This is the hand knob of an air valve on the front of a vacuum pump, up to 70 °C warm, made 4,000 times a year. It turns in a 29 mm hole of a cover plate 2.5 mm thick, whose front face is the datum, and is fitted from behind, where a space 32 mm across is free to a depth of 9 mm, round a 10 mm tube that stands in its middle and ends level with the datum; it grips the knurled 6 mm head of an M5 × 0.8 needle, which lies 2 to 7 mm in front of the datum when shut. A spring 17 mm outside and 14.6 inside pushes the knob outward from 9 mm behind the datum with 14 N, the needle has 7.2 mm of thread engaged when shut and must keep at least 4, and 0.13 litre of air a second has to pass round the knob at every open setting.

Grip, stop and air passage go into one moulding of PA6, which bears the warmth and pays for its mould at this volume.

Twelve ribs, 28 mm across their tips, give the fingers hold and run in the 29 mm hole. Air passes between them. A raised bar on the front marks each half turn.

A lip 31 mm across stays behind the plate. When shut it lies 2.4 mm from the plate's back, so it stops the knob after three turns of 0.8 mm, with 4.8 mm of thread still engaged. At that stop the lip would close the air gap. Four round notches in its edge, 2 mm in radius, keep it open.

Inside, a boss with a 5.92 mm socket takes the needle's head by 0.08 mm of press. The spring sits round this boss and bears on the knob's front wall. Its push gives the friction that holds a setting. The outer wall is a little over 2 mm thick.

The part in CadQuery (millimetres):

```python
"""Ballast knob."""

import cadquery as cq

DRAFT = 0.6
KNOB_D, KNOB_H = 28, 9
PLATE_WALL, KNOB_LIFT, KNOB_LIP = 2.5, 2.4, 1.5  # the knob's lip stops under the plate after three turns
KNOB_NOTCHES, KNOB_NOTCH_D = 4, 4  # air passes the lip here when the knob is open to its stop
NEEDLE_HEAD = 6
HUB_Z = (2, 7)

r, lip = KNOB_D / 2, -PLATE_WALL - KNOB_LIFT

knob = (
    cq.Workplane("XZ")
    .polyline([
        (0, KNOB_H + 0.5), (r - 3, KNOB_H), (r - 1, KNOB_H - 2), (r - 0.8, lip), (r + KNOB_LIP, lip), (r + KNOB_LIP, lip - KNOB_LIP),
        (r - 3, lip - KNOB_LIP), (r - 3.2, HUB_Z[1]), (5.2, HUB_Z[1]),
        (5, HUB_Z[0]), (NEEDLE_HEAD / 2 - 0.04, HUB_Z[0]), (NEEDLE_HEAD / 2 - 0.04, HUB_Z[1]), (0, HUB_Z[1]),
    ])
    .close()
    .revolve(360, (0, 0), (0, 1))
)

notches = (
    cq.Workplane("XY", origin=(0, 0, lip - KNOB_LIP))
    .polarArray(r + KNOB_LIP, 180 / KNOB_NOTCHES, 360, KNOB_NOTCHES)
    .circle(KNOB_NOTCH_D / 2)
    .extrude(KNOB_LIP)
)
knob = knob.cut(notches)

rib_sides = cq.Workplane("XY", origin=(0, 0, lip)).rect(KNOB_D + 4, 1.9).extrude(KNOB_H + 1 - lip, taper=DRAFT)
rib = (
    cq.Workplane("XZ")
    .polyline([
        (r - 2, lip), (r, lip), (r - 0.2, KNOB_H - 1), (r - 2, KNOB_H + 0.8),
        (6, KNOB_H + 0.8), (5, KNOB_H - 1), (r - 2.5, KNOB_H - 1),
    ])
    .close()
    .extrude(1, both=True)
    .intersect(rib_sides)
)
for i in range(12):
    knob = knob.union(rib.rotate((0, 0, 0), (0, 0, 1), i * 30))

grip = (
    cq.Workplane("XY", origin=(0, 0, KNOB_H - 1))
    .placeSketch(cq.Sketch().rect(2.6, KNOB_D - 5.5).vertices().fillet(1))
    .extrude(3, taper=3)
)

result = knob.union(grip)
```
